Each of the 18 slots in a servo motor's stator needs a closure that keeps the wires in and insulates them from the tooth tips. With 12,000 motors, that is 216,000 a year.

The stack is 80 mm long. Measured from the motor's axis, the tooth tips' inner shoulders lie at 21.4 mm, where the slot is 3.7 wide. It widens outward by 10° a side. The mouth between the tips is 2.2 wide. A film liner, 0.25 thick, already covers the slot's floor and both flanks, up to the shoulders. The nearest wires begin at 22.8.

The part goes in endwise after the coils, under the winding heads. It sees 500 V rms between wire and iron, and up to 155 °C. Resin fixes it later. At each end, allow no more than 4 mm beyond the stack, where the wires turn away.

A solid strip would close the mouth, but would leave the liner's edges open at the corners, where wire could touch iron. I fold a channel instead. Its back lies under the tooth tips, and its legs run 3.6 mm down the flanks, inside the liner. Within the slot, any path from wire to iron then has to creep round that lap.

The film is 0.25 mm PPSU. It keeps its shape at 155 °C and takes a fold when hot, so the part is a cut blank with two bends. The back is 3.2 mm wide, which bridges the 2.2 mouth with half a millimetre on each side. The folds have a radius of 0.55 outside.

At 86 mm it stands 3 beyond the stack at both ends, which lengthens the creepage path there. Thin legs can be pinched together to pass under the winding heads, and they spring open in the slot.

The part in FreeCAD (millimetres):

```python
"""Slot wedge. A channel under the tooth tips, whose legs lap the liner from inside."""

import math
import FreeCAD as App
import Part
from FreeCAD import Vector

SHEET = 0.5
SHEETS = 160
STACK_L = SHEET * SHEETS
SLOTS = 18
TOOTH_W = 3.8
SLOT_TOP = 21.4
SLOT_PITCH = 360 / SLOTS
LINER_T, LINER_CUFF, WEDGE_LAP, WEDGE_R = 0.25, 3, 3.6, 0.55


def slope(degrees):
    return math.tan(math.radians(degrees))


def prism(corners, height):
    """A solid on XY through corners (x, y) or (x, y, radius)."""
    points = [Vector(c[0], c[1], 0) for c in corners]
    solid = Part.Face(Part.makePolygon(points + points[:1])).extrude(Vector(0, 0, height))
    for x, y, radius in (c for c in corners if len(c) == 3):
        middle = Vector(x, y, height / 2)
        edge = min(solid.Edges, key=lambda e: e.CenterOfMass.distanceToPoint(middle))
        solid = solid.makeFillet(radius, [edge])
    return solid


def slot_half(x, inset=0):
    """Half a slot's width at x from the axis: the teeth have parallel flanks."""
    return x * slope(SLOT_PITCH / 2) - (TOOTH_W / 2 + inset) / math.cos(math.radians(SLOT_PITCH / 2))


def about_x(half):
    return [*half, *[(x, -y, *rest) for x, y, *rest in reversed(half)]]


def wedge_corners(inset):
    tip, back = SLOT_TOP + WEDGE_LAP, SLOT_TOP + inset
    return about_x([(tip, slot_half(tip, LINER_T + inset)), (back, slot_half(back, LINER_T + inset), WEDGE_R - inset)])


wedge = prism(wedge_corners(0) + wedge_corners(LINER_T)[::-1], STACK_L + 2 * LINER_CUFF)

result = wedge
Part.show(result)
```
